Slurry leaves the machine's basin through a hole of 34 mm in its floor and runs down a rubber hose to the tank. Design the piece between the two.

Datum: the point where the hole's vertical centre line meets the floor's underside. The floor is 2 mm stainless sheet and slopes 4°. On the downhill side the basin's outer wall stands 24 mm from the centre line and reaches 6 mm below the datum. The hose has a bore of 38 mm, is 46 mm outside, and must hang plumb, because it ends over a strainer. It is held by a clip 12 mm wide.

The liquid is lapping oil with alumina, which settles on any ledge. The only real load is a hand pulling the hose off, say 100 N. We need 60 a year.

The hose should hang plumb from a floor that slopes 4°, so the stub's upper end is cut at 4° and butts against the floor's underside. That takes one mitred saw cut on a length of tube, and no bend.

The tube is stainless 304, 38 mm outside with a 2 mm wall. It fits the hose, and its 34 mm bore continues the hole in the floor without a ledge where alumina could settle. It is welded to the floor, which is also stainless, and passivated.

The stub is 60 mm long on its centre line. The hose would pass the basin's wall with only 1 mm to spare, so it starts 15 mm down, below the wall's edge. That leaves 45 mm of tube inside the hose, ample for the 12 mm clip.

The part in CadQuery (millimetres):

```python
"""Drain stub. Hangs plumb from its mitred end at z = 0."""

import cadquery as cq

BASIN_T = 2
BASIN_FALL = 4
DRAIN_D = 38
DRAIN_L = 60

part = (
    cq.Workplane("XY", origin=(0, 0, -DRAIN_L))
    .circle(DRAIN_D / 2)
    .circle(DRAIN_D / 2 - BASIN_T)
    .extrude(DRAIN_L + DRAIN_D)
)

# Everything above the sloping floor of the basin
above = (
    cq.Workplane("XY")
    .box(3 * DRAIN_D, 3 * DRAIN_D, 2 * DRAIN_D, centered=(True, True, False))
    .rotate((0, 0, 0), (0, 1, 0), BASIN_FALL)
)

result = part.cut(above)
```
